At the discharge end of a small sorting conveyor, something has to keep taller items from leaving the belt sideways on the operator's side. It can be held only by one wooden post, 47 mm wide, whose inner face is 82 mm from the belt's centre line. The post is 12 mm thick and has two pilot holes for 3 mm wood screws, 11 mm either side of its middle and 23 mm above the belt's surface. The belt is 115 mm wide and ends 232.5 mm from the post's middle, and the guarding must run past that end. It is to be centred 23 mm above the belt's surface without touching the belt. Items weigh 100 g at most, so the worst load is a hand that brushes the free end with 10 N. We need one a year, for indoor use.

With a single post to hold it, the guide is a cantilever. A strip of spruce, 281.5 × 10 × 26 mm, is sawn from planed stock and drilled. One end is flush with the post's edge, and the other stands 25.5 mm beyond the belt's end.

The 26 mm height leaves 10 mm over the belt. The 10 mm thickness puts the inner face 72 mm from the centre line, 14.5 mm outside the belt's edge.

Two 3.4 mm holes, 22 mm apart, lie over the post. They are countersunk on the belt's side, so no screw head can catch an item. The section through the first screw is the weakest: 10 N × 247 mm over 20 × 10² / 6 mm³ gives 7.4 MPa, which spruce carries.

CAD program (FreeCAD, mm):

```python
"""Near short guide. The origin is the strip's middle; x runs along the belt toward the post, y toward the belt's centre line, z up.

POST_XS and SHORT_GUIDE are places along the conveyor, counted from a point 36.5 mm inside the belt's discharge end.
"""

import FreeCAD as App
import Part
from FreeCAD import Vector

CLEAR = {3: 3.4, 4: 4.5, 5: 5.5, 6: 6.6, 8: 9}
WOOD_HEAD = {3: 6, 4: 8}
POST, POST_XS = (47, 12, 186), (196, 1160)
GUIDE_T = 10
GUIDE_H = 26
GUIDE_SCREWS = (-11, 11)
SHORT_GUIDE = (-62, POST_XS[0] + POST[0] / 2)


def holes(shape, points, way, d, depth, sink):
    """Drills into the face that looks that way; sink: a countersink's diameter."""
    for p in points:
        shape = shape.cut(Part.makeCylinder(d / 2, depth, p, -way))
        shape = shape.cut(Part.makeCone(sink / 2, 0, sink / 2, p, -way))
    return shape


def middle(span):
    return sum(span) / 2


span = SHORT_GUIDE
side = -1
fixings = POST_XS[:1]

length = span[1] - span[0]
part = Part.makeBox(length, GUIDE_T, GUIDE_H, Vector(-length / 2, -GUIDE_T / 2, -GUIDE_H / 2))
points = [Vector(x + u - middle(span), -side * GUIDE_T / 2, 0) for x in fixings for u in GUIDE_SCREWS]
part = holes(part, points, Vector(0, -side, 0), CLEAR[3], GUIDE_T, sink=WOOD_HEAD[3])

result = part
Part.show(result)
```
